- Insulates the copper coils of a pump motor from the steel slots they lie in. There is one in each of the 24 slots, so 12,000 a year.
- Slot: 60 mm long, 14.5 mm deep, 4 mm wide at the end towards the rotor and 7.6 mm at the far end, with sharp corners. Wire enters through a 2 mm mouth in the narrow end.
- Wedge: 3.4 mm wide and 1 mm thick. It closes the narrow end from inside once the wire is in.
- Coils run straight for 3 mm past each end of the core before they bend.
- Voltage: the inverter is fed from a 290 V link.
- Heat: a protector trips at 150 °C on the winding. Oil mist is always present.
- Space in the slot is wanted for copper.

Aramid paper bears well over 150 °C and isn't harmed by the oil, and it folds round the slot in one piece. At this number, a steel-rule die cuts the blanks from the roll, and they are folded hot over a form.

The section is a U that lines both flanks and the wide end and stays open towards the rotor, where the wire comes in. The wedge then closes it: 3.5 mm is left between the legs for its 3.4 mm.

I choose 0.25 mm paper. The link's 290 V puts only 290 / 0.25 = 1.2 kV/mm across it. It takes 36.8 × 0.25 = 9.2 mm² of an 84 mm² slot, or 11%; paper twice as thick would take about twice that from the copper.

The liner is 65 mm long, so 2.5 mm stands out at each end. That keeps the wire off the core's sharp end edges, and stops 0.5 mm before the coils bend. The folds have a 0.5 mm outside radius.

CAD program (build123d, mm):

```python
"""Slot liner."""

import math
from build123d import *

CORE_H = 60
SLOT_R = (29.5, 44)
SLOT_W = (4, 7.6)
LINER_T = 0.25
LINER_CUFF = 2.5


def outline(points, plane=Plane.XZ):
    """A closed sketch through (x, y) or (x, y, corner radius)."""
    with BuildSketch(plane) as sketch:
        Polygon(*[p[:2] for p in points], align=None)
        for x, y, radius in (p for p in points if len(p) == 3):
            fillet(sketch.vertices().sort_by_distance((x, y, 0))[0], radius)
    return sketch.sketch


def slot_corners(inset=0, front=0, radius=0):
    """A stator slot about the middle of its narrow end: its walls moved in by inset, that end by front, and the far corners rounded."""
    deep, (narrow, wide) = SLOT_R[1] - SLOT_R[0], SLOT_W
    flare = (wide - narrow) / 2 / deep
    near, far = ((x, narrow / 2 + x * flare - inset * math.hypot(1, flare)) for x in (front, deep - inset))
    rounded = (radius,) * bool(radius)
    return [(near[0], -near[1]), (far[0], -far[1], *rounded), (*far, *rounded), near]


with BuildPart() as liner:
    extrude(outline(slot_corners(0, 0, 2 * LINER_T) + slot_corners(LINER_T, 0, LINER_T)[::-1], Plane.XY), CORE_H + 2 * LINER_CUFF)

result = liner.part
```
